- Forearm of a press robot, hinged at the elbow: wrist in front, drive rod behind.
- Datum: elbow axis and the arm's middle plane.
- Elbow: an 80 mm shaft passes through and is clamped to the arm. The lower arm's ears leave 184 mm between them.
- Wrist axis 1350 mm ahead: two 56 mm stub shafts, pressed in 66 mm deep from each side. The wrist housing leaves 240 mm between its hubs.
- Rod axis 500 mm behind: an eye 88 mm wide and 124 across, on a 62 mm pin with a 100 mm head and a 70 mm nut.
- Loads at rest: at the wrist 4.7 kN down and 35 kN of thrust, 215 mm off the middle plane; 40 kN from the rod at full reach, 20° off the arm's line.
- Six cables enter near the elbow and run forward; their coupling must be reachable.
- Past the coupling two cables go on to the wrist, through a 40 mm grommet in the underside; three leave by the far side into a retractor; one turns back and leaves by the near side, to sockets on a cable plate.
- Screwed on: the cable plate with four M8, 97 mm from the middle plane; the retractor with three M8, 88 mm from it; the coupling with two M5 inside the near wall, 53 mm from it.
- Oil and dust.
- Yearly need: 150.

Bending is greatest near the elbow and fades toward the wrist, so the arm is a closed box that tapers forward. Its walls are 12 mm. At 600 mm behind the wrist it measures 160 × 140 mm; weight, sideways bending and off-centre thrust give about 60 MPa there, well within ductile iron.

The box also houses the cables. A long window beside the elbow lets them slide in as the joint folds, and windows in the far side give access to the coupling. The retractor covers the front window, where the coupling sits: to reach it, take off the retractor's lid, undo its three M8 and move its case aside on the cables' slack.

The elbow boss is 178 mm wide, 3 mm clear of each ear, with one 80 mm bore right through. The wrist end is 230 mm wide and leaves 5 mm a side. Behind, two cheeks with a 100 mm gap take the rod. Their counterbores sink the pin's head and nut.

A hollow, curved piece at 150 a year suits ductile iron, sand cast with cores. Shaft and pin seats have 3 to 4 mm of stock and are milled from both sides.

The part in CadQuery (millimetres):

```python
"""Upper arm."""

import math
import cadquery as cq

PITCH = {3: 0.5, 4: 0.7, 5: 0.8, 6: 1, 8: 1.25, 10: 1.5, 12: 1.75, 16: 2, 20: 2.5, 24: 3}
UP = cq.Location((0, 0, 0))
DOWN = cq.Location((0, 0, 0), (1, 0, 0), 180)
BOTH = (UP, DOWN)
STOCK = 3  # on cast faces that are machined
LEAD = 1  # lead-in chamfers
CLAMP_HOLE = 8.5  # holds a casting on the machine's table


class Bore:
    def __init__(self, at, d, depth, tap=0, through=False, over=0, lead=0):
        self.at, self.d, self.depth = at, d, depth
        self.tap, self.through, self.over, self.lead = tap, through, over, lead


def pos(x, y, z=0):
    return cq.Location((x, y, z))


def turn(angle):
    return cq.Location((0, 0, 0), (0, 0, 1), angle)


def ring(count, pcd, z=0, start=0):
    """Places evenly spaced on a circle."""
    return [turn(start + 360 * k / count) * pos(pcd / 2, 0, z) for k in range(count)]


def spots(points, z, way=UP):
    return [pos(x, y, z) * way for x, y in points]


def tapped(at, d, depth):
    return Bore(at, d, depth, PITCH[d])


def passing(at, d, depth):
    return Bore(at, d, depth, through=True)


def seat(at, d, depth, through=False, lead=LEAD):
    return Bore(at, d, depth, through=through, lead=lead)


def faced(at, d, over=STOCK):
    return Bore(at, d, 0, over=over)


UPPER_ARM = 1350
CRANK_ARM = 500
ELBOW_BEARING_BORE = 80  # 30216
WRIST_BEARING_SMALL = 56
FORK_IN, FORK_OUT, FORK_R, FORK_PIN_D, FORK_BOSS = 50, 95, 62, 62, 114
GROMMET_D, GROMMET_T, GROMMET_BOSS, SMALL_GROMMET_D = 70, 16, 96, 40
TIP_GROMMET_XY = (-1215, -33)
FORK_AT = pos(CRANK_ARM, 0)
FORK_FACES = faced([FORK_AT * way * pos(0, 0, FORK_OUT) for way in BOTH], FORK_BOSS + 4)
FORK_HEAD, FORK_NUT = seat(FORK_FACES.at[:1], 101, 12), seat(FORK_FACES.at[1:], 84, 14)
FORK_BORES = seat([FORK_FACES.at[0] * pos(0, 0, -FORK_HEAD.depth), FORK_FACES.at[1] * pos(0, 0, -FORK_NUT.depth)], FORK_PIN_D, FORK_OUT - FORK_IN, True)
FORK_THREADS = tapped([FORK_AT * place for place in ring(4, 82, FORK_OUT - FORK_HEAD.depth, 45)], 6, 13)
UPPER_ROWS = [(-1345, -48, 46, -55, 55, 40), (-1200, -38, 80, -60, 60, 46), (-750, 25, 185, -70, 70, 48), (-550, 50, 222, -75, 75, 44), (-280, 62, 266, -82, 82, 36),
              (-110, 15, 292, -86, 86, 32), (10, -15, 300, -88, 88, 30), (130, -20, 294, -88, 88, 30), (330, -28, 138, -88, 88, 28), (420, -46, 84, -88, 88, 24), (CRANK_ARM, -58, 58, -88, 88, 20)]
UPPER_WALL, ELBOW_BOSS, ELBOW_HALF, TIP_D, TIP_HALF = 12, 140, 89, 116, 115
ELBOW_FACES = faced([way * pos(0, 0, ELBOW_HALF) for way in BOTH], 104)
ELBOW_SEATS = seat(ELBOW_FACES.at, ELBOW_BEARING_BORE, ELBOW_HALF, True)
TIP_AT = pos(-UPPER_ARM, 0)
TIP_FACES = faced([TIP_AT * way * pos(0, 0, TIP_HALF) for way in BOTH], TIP_D + 4)
TIP_SEATS = seat(TIP_FACES.at, WRIST_BEARING_SMALL, 66)
UPPER_CLAMPS = passing([pos(x, y) * way * pos(0, 0, z) for x, y, z in ((-1190, 22, 66), (250, 30, 90)) for way in BOTH], CLAMP_HOLE, 24)
TRAY_Z = 97
TRAY_SLOPE = 7.5
TRAY_SCREW_XY = [(-690, 85), (-340, 135), (-340, 225), (255, 125)]
UPPER_TRAY_THREADS = tapped(spots(TRAY_SCREW_XY, TRAY_Z), 8, 16)
TRAY_CABLE_XY = (205, 178)
ELBOW_WINDOW = (-290, -30, 76)
SIDE_WINDOW_XY = [(-470, 148), (-30, 195)]
HARNESS_COUPLING, HARNESS_FOOT_T = (72, 43, 94), 6  # each half; size 16 B
HARNESS_COUPLING_AT = pos(*SIDE_WINDOW_XY[0]) * turn(180 + TRAY_SLOPE)
UPPER_HARNESS_THREADS = tapped([HARNESS_COUPLING_AT * place for place in spots([(-48, 27), (-18, -27)], HARNESS_COUPLING[2] / 2 + HARNESS_FOOT_T, DOWN)], 5, 13)
RETRACTOR_AT = pos(-660, 70, -88) * turn(12) * DOWN
RETRACTOR_LEG = 64
RETRACTOR_INLET = -255
RETRACTOR_SCREW_XY = [(-160, -25), (20, -25), (372, -62)]
RETRACTOR_THREADS = tapped([RETRACTOR_AT * place for place in spots(RETRACTOR_SCREW_XY, 0)], 8, 16)
TIP_BOSS_XY = [(-1195, -6), (-1195, 50)]


def disc(d, z, height, on=UP):
    return cq.Workplane(cq.Plane(on)).workplane(offset=z).circle(d / 2).extrude(height)


def drafted_boss(d, depth, draft, on):
    """A round boss that widens downwards from its top face."""
    foot = d / 2 + depth * math.tan(math.radians(draft))
    return cq.Solid.makeCone(d / 2, foot, depth, cq.Vector(0, 0, 0), cq.Vector(0, 0, -1)).moved(on)


def corner(x, y):
    return cq.selectors.NearestToPointSelector((x, y, 0))


def sections(rows, wall=0, count=28):
    """Rounded sections at even steps along x, on curves that pass through the rows and never overshoot them."""
    rates = [[(v - u) / (b[0] - a[0]) for u, v in zip(a, b)] for a, b in zip(rows, rows[1:])]
    slopes = [rates[0], *([2 * p * q / (p + q) if p * q > 0 else 0 for p, q in zip(a, b)] for a, b in zip(rates, rates[1:])), rates[-1]]
    wires = []
    for i in range(count):
        s = rows[0][0] + (rows[-1][0] - rows[0][0]) * i / (count - 1)
        k = max(j for j in range(len(rates)) if rows[j][0] <= s)
        h = rows[k + 1][0] - rows[k][0]
        t = (s - rows[k][0]) / h
        _, a0, a1, z0, z1, r = [(1 + 2 * t) * (1 - t) ** 2 * a + t * (1 - t) ** 2 * h * p + t * t * (3 - 2 * t) * b + t * t * (t - 1) * h * q
                                for a, b, p, q in zip(rows[k], rows[k + 1], slopes[k], slopes[k + 1])]
        a0, a1, z0, z1, r = a0 + wall, a1 - wall, z0 + wall, z1 - wall, max(r - wall, 6)
        c = r * (1 - math.sqrt(0.5))
        wires.append(
            cq.Workplane("YZ", origin=(s, 0, 0))
            .moveTo(a0, z0 + r)
            .threePointArc((a0 + c, z0 + c), (a0 + r, z0))
            .lineTo(a1 - r, z0)
            .threePointArc((a1 - c, z0 + c), (a1, z0 + r))
            .lineTo(a1, z1 - r)
            .threePointArc((a1 - c, z1 - c), (a1 - r, z1))
            .lineTo(a0 + r, z1)
            .threePointArc((a0 + c, z1 - c), (a0, z1 - r))
            .close()
            .val()
        )
    return wires


def cut(body, *patterns):
    """Takes holes, seats and faced stock out of the body."""
    for p in patterns:
        r, top = p.d / 2, p.over or 0.5
        points = [(r + p.lead, top), (r + p.lead, 0), (r, -p.lead)] if p.lead else [(r, top)]
        if p.tap:
            core, floor = r - p.tap / 2, -p.depth - 2 * p.tap
            points += [(r, -p.depth), (core, -p.depth), (core, floor), (0, floor)]
        else:
            points += [(r, -p.depth - 0.5 * p.through), (0, -p.depth - 0.5 * p.through)]
        tool = cq.Workplane("XZ").polyline([(0, top), *points]).close().revolve(360, (0, 0, 0), (0, 1, 0)).val()
        for place in p.at:
            body = body.cut(tool.moved(place))
    return body


def upper_arm_casting():
    arm = cq.Workplane(obj=cq.Solid.makeLoft(sections(UPPER_ROWS)))
    arm = arm.union(disc(2 * FORK_R, -89, 178, FORK_AT))
    for place in FORK_FACES.at:
        arm = arm.union(disc(FORK_BOSS, -8, 8 + STOCK, place))
    for place in UPPER_TRAY_THREADS.at:
        arm = arm.union(drafted_boss(26, 36, 5, place))
    for place in RETRACTOR_THREADS.at:
        arm = arm.union(drafted_boss(26, 32, 5, place))
    for way in BOTH:
        for xy in TIP_BOSS_XY:
            arm = arm.union(drafted_boss(20, 20, 10, pos(*xy) * way * pos(0, 0, 64)))

    # a pad on the top edge, just ahead of the fork
    pad = (
        cq.Workplane(origin=(0, 0, -35))
        .polyline([(368, 95), (380, 134), (425, 107), (425, 70)])
        .close()
        .extrude(70)
        .edges(corner(380, 134))
        .fillet(6)
        .edges(corner(425, 107))
        .fillet(4)
    )
    arm = arm.union(pad)

    # the hollow
    room = (
        cq.Workplane(origin=(0, 0, -100))
        .polyline([(45 - UPPER_ARM, -100), (262, -100), (262, -14), (405, 40), (405, 350), (45 - UPPER_ARM, 350)])
        .close()
        .extrude(200)
    )
    hollow = cq.Workplane(obj=cq.Solid.makeLoft(sections(UPPER_ROWS, UPPER_WALL))).intersect(room)
    for xy in TRAY_SCREW_XY:
        hollow = hollow.cut(disc(26, 100, -32, pos(*xy)))
    for place in RETRACTOR_THREADS.at:
        hollow = hollow.cut(disc(26, 3, -32, place))
    arm = arm.cut(hollow)

    x0, x1, height = ELBOW_WINDOW
    arm = arm.cut(cq.Workplane(origin=((x0 + x1) / 2, 0, 0)).box(x1 - x0, 180, height).edges("|Y").fillet(30))
    arm = arm.union(disc(ELBOW_BOSS, -ELBOW_HALF, 2 * ELBOW_HALF))
    arm = arm.union(disc(ELBOW_FACES.d - 4, -ELBOW_HALF - STOCK, 2 * (ELBOW_HALF + STOCK)))
    arm = arm.union(disc(TIP_D, -TIP_HALF - STOCK, 2 * (TIP_HALF + STOCK), TIP_AT))

    # the fork
    fork = (
        cq.Workplane(origin=(0, 0, -FORK_IN))
        .polyline([(275, -100), (600, -100), (600, 200), (425, 200), (425, 32), (275, -24)])
        .close()
        .extrude(2 * FORK_IN)
        .edges(corner(425, 32))
        .fillet(10)
    )
    arm = arm.cut(fork)

    for x, y in SIDE_WINDOW_XY:  # windows in the far side
        arm = arm.cut(cq.Workplane(origin=(x, y, -40)).slot2D(220, 70, TRAY_SLOPE).extrude(-70))
    retractor_window = cq.Plane(RETRACTOR_AT * pos(RETRACTOR_INLET + 15, -RETRACTOR_LEG))
    arm = arm.cut(cq.Workplane(retractor_window).slot2D(110, 40).extrude(-60))
    for place in UPPER_HARNESS_THREADS.at:
        arm = arm.union(disc(22, 0, -16, place))

    # a collar with a round hole and free room at both ends
    grommet = pos(*TIP_GROMMET_XY) * cq.Location((0, 0, 0), (1, 0, 0), 90)
    arm = arm.union(disc(SMALL_GROMMET_D + GROMMET_BOSS - GROMMET_D, -GROMMET_T / 2, GROMMET_T, grommet))
    for way in BOTH:
        arm = arm.cut(disc(SMALL_GROMMET_D + 16, GROMMET_T / 2, 30, grommet * way))
    arm = arm.cut(disc(SMALL_GROMMET_D, -GROMMET_T / 2, GROMMET_T, grommet))

    arm = arm.cut(disc(36, 60, 40, pos(*TRAY_CABLE_XY)))
    arm = arm.cut(disc(ELBOW_SEATS.d - 2 * STOCK, -100, 200))
    arm = arm.cut(disc(TIP_SEATS.d - 8, -130, 260, TIP_AT))
    arm = arm.cut(disc(FORK_PIN_D - 2 * STOCK, -110, 220, FORK_AT))
    return arm


result = cut(upper_arm_casting(), ELBOW_FACES, ELBOW_SEATS, TIP_FACES, TIP_SEATS, FORK_FACES, FORK_HEAD, FORK_NUT, FORK_BORES, FORK_THREADS, UPPER_TRAY_THREADS, RETRACTOR_THREADS, UPPER_HARNESS_THREADS, UPPER_CLAMPS)
```
